Three track wheels of a small mower run in a fork under a horizontal beam. This part is the fork's inner side. Datum: y along the track from the middle wheel, z above ground, in mm.

Requirements:
- It meets the beam's 4 mm back plate, underside at z 143. That plate has three slots, 40.4 x 4.2 mm, at y -250, 0 and 250, which fix the part's position across the track.
- It holds one end of each 20 mm axle: the middle one at y 0, z 95, and the end ones at y ±314, z 110.
- The end axles must be adjustable, 10 mm outward and 35 mm inward.
- Track guide horns pass below, up to z 55.
- One wheel may carry the whole machine, 1,600 N, half of it on this side.
- It works in mud and grit.
- 1,200 a year.

Half of 1,600 N on a 20 mm axle in 4 mm steel gives 800 / (20 × 4) = 10 MPa of bearing pressure, so 4 mm S235 is ample. A flat laser-cut plate, welded under the beam, needs no bending.

Three 40 mm tabs stand 4 mm above the top edge. They fill the beam's slots flush, so the beam sets the fork's width and no jig has to.

The middle axle gets a 20.5 mm hole. The end axles get slots of the same width, with axle positions from y 250 to 326 at each end, which covers the adjustment both ways. The rounded ends run 17 mm past the slots. The lower edge at z 73 leaves 12 mm of steel under the middle hole and clears the horns by 18 mm.

The model, in CadQuery:

```python
"""Inner cheek."""

import cadquery as cq

SIDES = (-1, 1)  # the part's two ends, toward -y and +y
TREAD = 14
CARCASS = 14
IDLER_R = 82
ROLLER_R = 67
IDLER_Z, ROLLER_Z = TREAD + CARCASS + IDLER_R, TREAD + CARCASS + ROLLER_R
AXLE_HOLE = 20.5
PLATE = 4
BEAM_TOP, BEAM_BOTTOM, BEAM_HALF, BEAM_END_R = 147, 73, 317, 33
AXLE_SLOT = (250, 326)
CHEEK_TABS, CHEEK_TAB_L = (-250, 0, 250), 40  # they set the fork's width, and are welded flush


def side(x=0):
    return cq.Workplane("YZ").workplane(offset=x)


def cheek_plate(top):
    """A cheek of the track beam: round ends, and the edge top where it meets the beam's back."""
    end, crown = BEAM_HALF + 4, BEAM_BOTTOM + 2 * BEAM_END_R - 2
    height = crown - BEAM_BOTTOM
    plate = side().moveTo(0, (BEAM_BOTTOM + crown) / 2).slot2D(2 * end + height, height).extrude(PLATE)
    back = side().moveTo(0, (IDLER_Z + top) / 2).rect(2 * BEAM_HALF, top - IDLER_Z).extrude(PLATE)
    axle_slots = (
        side()
        .pushPoints([(s * sum(AXLE_SLOT) / 2, IDLER_Z) for s in SIDES])
        .slot2D(AXLE_SLOT[1] - AXLE_SLOT[0] + AXLE_HOLE, AXLE_HOLE)
        .extrude(PLATE)
    )
    roller_hole = side().moveTo(0, ROLLER_Z).circle(AXLE_HOLE / 2).extrude(PLATE)
    return plate.union(back).cut(axle_slots).cut(roller_hole)


tabs = (
    side()
    .pushPoints([(y, BEAM_TOP - PLATE / 2) for y in CHEEK_TABS])
    .rect(CHEEK_TAB_L, PLATE)
    .extrude(PLATE)
)

result = cheek_plate(BEAM_TOP - PLATE).union(tabs)
```
